An angler with wet fingers opens a drone's battery lid by pushing four of these thumb pieces; 8,000 are needed a year. Take the floor of the lid's recess as datum. The recess is 10.5 mm wide and 40.7 mm long, and allows 6 mm of travel. A slot 5 mm wide and 14.1 mm long goes down through the lid's 2 mm ASA wall. Beneath it a plastic hook must move with the thumb piece without turning; it has a pocket 6.05 × 4.65 mm, 0.8 mm deep, and a 2.2 × 8 mm tapping screw comes up through it, its head bearing 2.4 mm below the hook's top. A click at each end of travel takes about 8 N to overcome. Expect sand, salt water and sun.

It must slide on ASA with sand about and no grease. Acetal runs easily on other plastics, and moulding suits the number and the small details. Plain acetal chalks and cracks in the sun, so the grade must be UV-stabilised.

The sole is 34 × 10 mm, which leaves 0.25 mm each side in the recess. A ridge in the middle rises to 6.4 mm, so that a wet thumb can push it firmly either way. The shape is the same fore and aft.

Below, a boss of 8 × 4.6 mm passes through the slot and ends 2.2 mm down. That is 0.2 mm more than the lid's wall, so the screw clamps the hook to the boss and never pinches the lid. A key 0.8 mm deep fits the hook's pocket and stops it turning. The 1.8 mm pilot hole runs up into the ridge, where there is height for the screw.

The part in build123d (millimetres):

```python
"""Latch slider."""

from build123d import *

PILOT_SMALL = 1.8
LID_WALL = 2
LATCH_SIZE = (34, 10)
LATCH_PEAK = 6.4
LATCH_BOSS = (8, 4.6)
HOOK_KEY = (6, 4.6, 0.8)
HOOK_Z = -LID_WALL - 0.2  # top of the hook, from the latch's seat


def rod(start, end, d, end_d=None):
    """A cylinder or cone between two points."""
    way = Vector(end) - Vector(start)
    seat = Plane(start, z_dir=way)
    return Solid.make_cone(d / 2, end_d / 2, way.length, seat) if end_d else Solid.make_cylinder(d / 2, way.length, seat)


def outline(points, radius=0, on=Plane.XY):
    """A polygon with rounded corners; a third number in a point is that corner's own radius."""
    face = Face(Wire.make_polygon([p[:2] for p in points]))
    for p in points:
        if r := p[2] if len(p) > 2 else radius:
            face = face.fillet_2d(r, [face.vertices().sort_by_distance((*p[:2], 0))[0]])
    return on * (face if face.normal_at().Z > 0 else -face)


def oblong(x0, x1, y0, y1, radius=0, on=Plane.XY):
    return outline([(x0, y0), (x1, y0), (x1, y1), (x0, y1)], radius, on)


def level(z):
    return Plane.XY.offset(z)


def facing(y):
    """The plane of x and z at y; its normal points to -y."""
    return Plane.XZ.offset(-y)


half, w = LATCH_SIZE[0] / 2, LATCH_SIZE[1] / 2
steps = [(half, 0), (half - 0.1, 1.4), (10.5, 2), (9.5, 3.4), (7.5, 3.4), (6.5, 2.8), (4.5, 3.2), (0.6, LATCH_PEAK)]
with BuildPart() as slider:
    extrude(outline(steps + [(-x, z) for x, z in reversed(steps)], 0, facing(w)), 2 * w)
    extrude(oblong(-half - 1, half + 1, -w, w, 0), LATCH_PEAK + 1, taper=2, mode=Mode.INTERSECT)
    with BuildSketch():
        RectangleRounded(*LATCH_BOSS, 0.8)
    extrude(amount=HOOK_Z)
    with BuildSketch(level(HOOK_Z)):  # keys the hook
        RectangleRounded(*HOOK_KEY[:2], 0.8)
    extrude(amount=-HOOK_KEY[2])
    add(rod((0, 0, HOOK_Z - HOOK_KEY[2]), (0, 0, 4.2), PILOT_SMALL), mode=Mode.SUBTRACT)

result = slider.part
```
